Three of these feet tie the centrifuge's burst guard to the machine's floor. The guard is a steel hoop on three legs. Each leg is 3 mm thick, curved to an inner radius of 172 mm about the spindle, 36° wide, and ends on the floor. The foot joins the inside of one leg.

The floor is 2 mm steel. For each foot it has three clearance holes for M6 screws at radius 156, one on the leg's centreline and one 13° to each side. The screws go in from below; no nut can be reached above. Toward the spindle, the motor's stand comes out to radius 129.

If a 0.96 kg carrier breaks off, it hits the guard at 47 m/s. That is 0.96 x 47 = 45 N s, perhaps mostly on one foot. Spills can reach the floor. We need 6,000 a year.

Since no nut can be reached, the foot itself holds the threads. It is cut from 6 mm S235 plate, which gives an M6 screw a full diameter of thread; the leg's own 3 mm would give half. Mild steel also welds well to the leg, and bends before it cracks under a sudden shove.

The outer edge follows the leg's 172 mm inner radius over the full 36°, so the weld can run the leg's whole width, about 108 mm. The inner edge is at radius 146. That leaves 10 mm of steel behind the screws' centres and 17 mm to the motor's stand.

The three threaded holes match the floor's, at radius 156 and 13° apart, or about 35 mm. They spread the pull over the thin floor. They are 16 mm in from the leg's face, so a leg that is lifted has only a short lever to bend the foot. It is laser cut, drilled and tapped, and zinc plated after welding.

The model, in OpenSCAD:

```openscad
// Guard foot.

$fn = 96;

GUARD_R = 172;
LEG_ARC = 36;
LEG_SCREW_R = 156;
LEG_FOOT_R = 146;
LEG_FOOT_T = 6;
LEG_HOLES = [-13, 0, 13];

ARC_FN = 360;  // facets of the large radii

function around(r, angles) = [for (a = angles) r * [cos(a), sin(a)]];

module leg_sector() {
    polygon(concat([[0, 0]], around(2 * GUARD_R, [-LEG_ARC / 2, LEG_ARC / 2])));
}

module foot() {
    linear_extrude(height = LEG_FOOT_T)
        difference() {
            intersection() {
                leg_sector();
                circle(r = GUARD_R, $fn = ARC_FN);
            }
            circle(r = LEG_FOOT_R, $fn = ARC_FN);
            for (p = around(LEG_SCREW_R, LEG_HOLES))
                translate(p)
                    circle(r = 3);
        }
}

foot();
```
